Plates and tip racks lie loose in 3 mm deep nests on a pipetting robot's deck, and this part sits in each nest's rear right corner and pushes the ware left and forward with about 4 N each way, while letting it be lowered in and lifted out by hand. It is held by one M3 screw, whose axis lies 2.7 mm outside both the right and the rear face of the seated ware; the ware's foot is 2.4 mm high and can stray 0.64 mm to the right and 0.72 mm back before it is pushed home. The pocket leaves 4.1 mm free round the axis and runs 29 mm along each side, the next pieces of ware stand 2.0 mm beyond the axis on the right and 2.3 mm behind, their corners rounded to 3 mm, 70% ethanol is wiped over it daily, and 1800 are needed a year.

One piece has to push in two directions, so I give it two equal arms at a right angle from a hub on the screw. At 1800 a year a simple mould pays. Everything rises from a flat underside without undercuts, so the mould parts there and needs no slides. Acetal springs back well and stands ethanol.

Each arm is 24 mm long and 2.5 mm high, below the deck's face. Its nose reaches 0.5 mm into the ware's place. Taken as 3 mm thick over the 18.4 mm from hub to nose, it presses with 3 × 2800 × 5.6 × 0.5 / 18.4³ = 3.8 N.

The arm tapers from 3.4 to 2.3 mm on its outer side, which leaves the tip room to bend away without touching the next ware. The nose slopes back until its top lies 1.0 mm outside the seated ware, more than the ware can stray, so ware coming down always meets the ramp. The 7.2 mm hub leaves 0.5 mm to the pocket's wall at the closest point.

The model, in build123d:

```python
"""Nest spring. Two arms below the deck's face; the ramp on each nose leads the ware in, and the nose presses it with about 4 N."""

from build123d import *

STANDING = (Align.CENTER, Align.CENTER, Align.MIN)
CUT = Mode.SUBTRACT
CLEAR = {2.5: 2.9, 3: 3.4, 4: 4.5, 5: 5.5, 8: 9}
LEAF_L = 24
LEAF_H = 2.5
LEAF_ROOT = 3.4
LEAF_TIP = 2.3
LEAF_HUB = 7.2
LEAF_OFF, LEAF_PRELOAD, NOSE_W, NOSE_LAND = 2.7, 0.5, 4, 0.8  # its screw, from the ware's sides; its noses are drawn into the ware


def rod(d, z0, z1, mode=Mode.ADD):
    with Locations((0, 0, z0)):
        Cylinder(d / 2, z1 - z0, align=STANDING, mode=mode)


side, nose = -LEAF_ROOT / 2, -LEAF_OFF - LEAF_PRELOAD
with BuildPart() as spring:
    with BuildSketch():
        Polygon((0, side), (0, -side), (-LEAF_L, side + LEAF_TIP), (-LEAF_L, side), align=None)
    extrude(amount=LEAF_H)
    with BuildSketch(Plane.YZ.offset(-LEAF_L)):
        Polygon((side, 0), (side, LEAF_H), (nose, NOSE_LAND), (nose, 0), align=None)
    extrude(amount=NOSE_W)
    mirror(about=Plane((0, 0, 0), z_dir=(1, -1, 0)))
    rod(LEAF_HUB, 0, LEAF_H)
    rod(CLEAR[3], 0, LEAF_H, CUT)

result = spring.part
```
